A 210 g laser scanner with a 60 mm square base and four M3 holes on a 44 mm square has to sit centrally on top of a small indoor quadcopter. The deck below offers four M2.5 standoffs, 6 mm high, 36 mm from the centre on the x and y axes, and carries a 32 x 20 x 4.5 mm voltage regulator in the middle that needs air. The scanner must come off from above together with whatever holds it, a bump can push it sideways with about 4 N, and five aircraft are built a year.

The two hole patterns don't match, and the scanner's screws enter from below, so an adapter plate joins them: first the scanner on the bench, then the plate on the standoffs.

It is routed from 1.5 mm phenolic laminate, which is light and ample for 4 N. A 54 mm square carries the four M3 holes with 5 mm of sheet outside their centres. Four lugs, 10 mm wide, reach out to the standoffs. Their screws lie 36 mm out, and the scanner's side is at 30 mm, so even a 4.7 mm head clears it by 3.6 mm, which leaves room for a key.

The regulator's top comes within 1.5 mm of the plate's underside. A 40 mm hole over it, wider than its 37.7 mm diagonal, doubles the air gap above it to 3 mm and removes weight.

CAD program (build123d, mm):

```python
"""Scanner plate."""

from build123d import *

M25_CLEAR = 2.7
M3_CLEAR = 3.2
PLATE_T = 1.5
POST_R = 36
SCANNER_HOLES = 44

with BuildPart() as plate:
    with BuildSketch() as outline:
        Rectangle(SCANNER_HOLES + 10, SCANNER_HOLES + 10)
        with PolarLocations(0, 2, 0, 180):
            Rectangle(2 * POST_R + 9, 10)
        fillet(outline.vertices(), 4)
        Circle(20, mode=Mode.SUBTRACT)
    extrude(amount=PLATE_T)
    with PolarLocations(POST_R, 4):
        Hole(M25_CLEAR / 2)
    with GridLocations(SCANNER_HOLES, SCANNER_HOLES, 2, 2):
        Hole(M3_CLEAR / 2)

result = plate.part
```
